- Floor of a benchtop lab robot's base; it also carries the 24 V supply.
- Datum: middle of the base's front face, at bench level; x right, y back, z up, in mm.
- Feet 15 high stand under it and pillars with M6 threads on it, at x ±212, y 24 and 364. The machine weighs up to 40 kg, so 100 N a foot.
- The housing comes down over it, with inside faces at x ±233, y 2 and 386. Its front has an arched opening up to z 58, to be closed from behind.
- Just behind the front, a switch hangs down to z 65. At the back, the mains inlet hangs down to z 46.
- Supply screws: M3 at x 31 and 109, y 270.
- Two screen screws need a key from inside, at x 143 and 201, z 45.
- Earth studs M4 at x -70 and -40, y 345; cable anchor M3 at x -95, y 285.
- Spills may collect on either side of a chute along y 113, and must drain.
- 100 a year.

A floor with two upstands is a sheet metal shape: 2 mm DC01 steel, laser cut, folded and powder coated, with the earth studs' spots masked bare.

The floor lies at z 15 to 17. Each foot's 100 N passes straight through it into the pillar above, so the sheet is squeezed and hardly bent.

The front upstand ends at z 62. That covers the arch by 4 mm and stays 3 mm under the switch. The rear one ends at z 34, 12 mm below the inlet. The pan is 464 mm wide, which leaves the housing 1 mm on each side.

Two 8 mm holes in the front upstand let the key through to the screen's screws. Four 4 mm drain holes lie in pairs on both sides of the chute. The anchor's M3 thread is tapped straight into the sheet; pillar and supply screws pass through clearance holes.

CAD program (OpenSCAD, mm):

```openscad
// Pan.

$fn = 96;
eps = 0.01;

// ISO 273 clearance holes
CLEAR_3 = 3.4;
CLEAR_6 = 6.6;

function grid(firsts, seconds) = [for (a = firsts, b = seconds) [a, b]];

HALF = 235;
DEPTH = 388;
SHEET = 2;
PAN_Z = 15;
ARCH_Z = 58;
PILLARS = grid([-212, 212], [24, 364]);
SCREEN = [172, 70];
BEZEL_SCREWS = grid([-29, 29], [-25, 25]);
DRAINS = grid([-200, -70], [58, 170]);
PAN_EARTHS = [[-70, 345], [-40, 345]];
SUPPLY = [70, 270];
SUPPLY_SCREWS = grid([-39, 39], [0]);
MAINS_TIE = [-95, 285];

// Outer faces of the two flanges, and their top edges
FRONT_Y = 4.5;
BACK_Y = DEPTH - 3;
FRONT_TOP = ARCH_Z + 4;
BACK_TOP = 34;

function moved(spots, middle) = [for (s = spots) middle + s];

// Space between the flanges, inset from their outer faces, with rounded lower corners
module trough(inset, r) {
    offset(r = r) offset(delta = -r)
        translate([FRONT_Y + inset, PAN_Z + inset])
            square([BACK_Y - FRONT_Y - 2 * inset, 2 * FRONT_TOP]);
}

// Sheet section in Y and Z, with an inner bend radius of one thickness
module section() {
    intersection() {
        difference() {
            trough(0, 2 * SHEET);
            trough(SHEET, SHEET);
        }
        polygon([
            [0, 0], [DEPTH, 0], [DEPTH, BACK_TOP],
            [DEPTH / 2, BACK_TOP], [DEPTH / 2, FRONT_TOP], [0, FRONT_TOP]
        ]);
    }
}

// Holes through the floor of the pan
module drill(spots, d) {
    for (s = spots)
        translate([s[0], s[1], PAN_Z - eps])
            cylinder(d = d, h = SHEET + 2 * eps);
}

difference() {
    rotate([90, 0, 90])
        linear_extrude(2 * HALF - 6, center = true)
            section();

    drill(PILLARS, CLEAR_6);
    drill(moved(SUPPLY_SCREWS, SUPPLY), CLEAR_3);
    drill(concat(PAN_EARTHS, DRAINS), 4);
    drill([MAINS_TIE], 3);

    // for the key to the bezel's lower screws
    for (s = moved([BEZEL_SCREWS[0], BEZEL_SCREWS[2]], SCREEN))
        translate([s[0], 0, s[1]])
            rotate([-90, 0, 0])
                cylinder(d = 8, h = 10);
}
```
